- Closes the chain space of a roller conveyor from below and from the lane side, at the driven end. It keeps fingers out and catches oil.
- Datum: the end roller's axis and the frame's inner face. The frame is a tube with its underside 75 mm below the axes and 6 mm corner radii.
- Five rollers, 76 mm in diameter and 355.6 mm apart, cross the part. They are lifted out upwards.
- A fixed skirt hangs 62 mm from the frame, down to 45 mm below the axes.
- The roller chains reach 38.5 mm below the axes.
- The drive chain drops vertically under the end roller, centred 36.5 mm from the frame. It is an 08B-1 chain, 14.4 mm wide over its plates, up to 17 mm over its pins, and 77 mm along the conveyor. The clip of its connecting link stands out up to 3.9 mm further on one side.
- A case of 2 mm sheet, open at the top, shuts in the drive chain below the part. Its top is level with the frame's underside, and its nearest side stands 44 mm beyond the end roller's axis.
- Room along the frame: 225 mm beyond the end roller, 1,556 mm the other way.
- 24 a year.

One bend is enough. The frame forms one wall of the trough, so the part is an L of 2 mm S235 sheet, laser cut and folded, 1,774 mm long.

The floor is 61.5 mm wide and meets the frame 69 mm below the axes, where its corner radius ends and a flat face begins for the weld. The upstand rises to the height of the axes. It stands 0.5 mm inside the skirt and overlaps it by 45 mm, so there is no straight way in.

Five half-round notches of 42 mm radius leave 4 mm round the rollers. They are open at the top, so a roller still lifts out. A slot of 28 x 84 mm in the floor is for the drive chain, with 5.5 mm beside its pins and 3.5 mm at each end. The connecting link sets its width: the clip reaches 8.5 + 3.9 = 12.4 mm from the chain's middle. A slot of 20 mm would clear the pins, but its side would be at 10 mm, and the clip would strike it. 28 mm leaves the clip 1.6 mm. Cut edges are dressed and the pan is painted.

The floor lies 6 mm above the case. Beyond the end roller the drive chain runs only 5.5 mm behind that gap, and ISO 13857 asks for 10 mm, so a fingertip could touch it. On the lane side, where the case stands 65 mm from the frame, the gap widens to 7.4 mm round the pan's bend. That asks for 20 mm, and the clip can run 16 mm behind it.

So two strips, 8 mm wide and 5 mm high, are welded under the floor along their outer sides. One is 141 mm long and runs along the lane edge, over the whole length of the case. The other is 53.5 mm long and runs from it to the frame, from 43 to 51 mm beyond the roller's axis. They leave 1 mm over the case and 1.8 mm at its lane side, where 2 mm of distance is enough. On the case's third side the gap stays 6 mm, but there the chain is 51 mm away.

The model, in CadQuery:

```python
"""Drive pan.

x = 0 is the frame's inner face, and the lane is toward -x. y points up from the floor's underside. z = 0 is the middle of the length.
The end roller's axis is at y = 69, z = -666.2.
"""

import cadquery as cq

CHAIN_PITCH = 12.7
ROLLER_LINKS = 28
ROLLER_D = 76
ROLLER_Z = 745
ROLLER_PITCH = ROLLER_LINKS * CHAIN_PITCH
ROLLER_COUNT = 10
FIRST_ROLLER = -3400
ROLLER_Y = [FIRST_ROLLER + k * ROLLER_PITCH for k in range(ROLLER_COUNT)]
CONVEYOR_X = -347.5
LANE_W = 475
CHAIN_ROWS = (225, 201)
FRAME_W = 40
FRAME_H = 100
FRAME_WALL = 3
FRAME_TOP = 770
FRAME_X = (CONVEYOR_X - (LANE_W + FRAME_W) / 2, CONVEYOR_X + (LANE_W + FRAME_W) / 2)
FRAME_LOW = FRAME_TOP - FRAME_H
COVER_IN = 70
COVER_OUT = 32
COVER_L = 1774
COVER_AT = 45
SKIRT_GAP, SHEET_T = 4, 2  # the gap round a roller, and the sheet's thickness
COVER_X = FRAME_X[1] + FRAME_W / 2 - COVER_OUT
SKIRT_X, PAN_Z = COVER_X - COVER_IN - SHEET_T, FRAME_LOW + 2 * FRAME_WALL
PAN_W = FRAME_X[1] - FRAME_W / 2 - SKIRT_X - SHEET_T - 0.5
PAN_H = ROLLER_Z - PAN_Z
PAN_WAY = (28, 84)  # wide enough for the clip of the chain's connecting link
PAN_STRIP_W, PAN_STRIP_H, PAN_STRIP_L, PAN_STRIP_AT = 8, 5, 141, 51  # they keep fingertips out of the drive case; PAN_STRIP_AT: beyond the end roller's axis
EDGE_BREAK = 0.3  # on the cut edges, dressed with a flap disc
BEND_R = SHEET_T  # inside the bend
COVER_Y = [ROLLER_Y[k] + COVER_AT for k in (2, 7)]
DRIVE_X = CONVEYOR_X + CHAIN_ROWS[1]
END_ROLLER = COVER_Y[1] - ROLLER_Y[-1]


def is_cut_edge(edge):
    """The cut edges on both faces of the folded sheet: not those across its thickness, nor the bend's tangent lines."""
    bend_line = edge.Length() > COVER_L - 1 and edge.Center().x < -1
    return edge.Length() > 1.1 * SHEET_T and not bend_line


part = (
    cq.Workplane("XY", origin=(0, 0, -COVER_L / 2))
    .moveTo(-PAN_W, PAN_H)
    .lineTo(-PAN_W, BEND_R + SHEET_T)
    .tangentArcPoint((-PAN_W + BEND_R + SHEET_T, 0), relative=False)
    .lineTo(0, 0)
    .lineTo(0, SHEET_T)
    .lineTo(-PAN_W + SHEET_T + BEND_R, SHEET_T)
    .tangentArcPoint((-PAN_W + SHEET_T, SHEET_T + BEND_R), relative=False)
    .lineTo(-PAN_W + SHEET_T, PAN_H)
    .close()
    .extrude(COVER_L)
)

pan_notches = (
    cq.Workplane("YZ", origin=(-PAN_W, PAN_H, COVER_AT))
    .rarray(1, ROLLER_PITCH, 1, ROLLER_COUNT // 2)
    .circle(ROLLER_D / 2 + SKIRT_GAP)
    .extrude(SHEET_T)
)

# the drive chain's way
chain_way = cq.Workplane("XY").box(PAN_WAY[0], 2 * SHEET_T, PAN_WAY[1]).translate(
    (DRIVE_X - FRAME_X[1] + FRAME_W / 2, 0, END_ROLLER)
)

part = part.cut(pan_notches).cut(chain_way)
part = part.edges().filter(is_cut_edge).chamfer(EDGE_BREAK)

# the strips under the floor, drawn into it as far as their welds
strips = cq.Workplane("XY", origin=(-PAN_W, -PAN_STRIP_H, END_ROLLER - PAN_STRIP_AT))
part = part.union(
    strips.box(PAN_W, PAN_STRIP_H + SHEET_T / 2, PAN_STRIP_W, centered=False, combine=False)
).union(
    strips.box(PAN_STRIP_W, PAN_STRIP_H + SHEET_T / 2, PAN_STRIP_L, centered=False, combine=False)
)

result = part
```
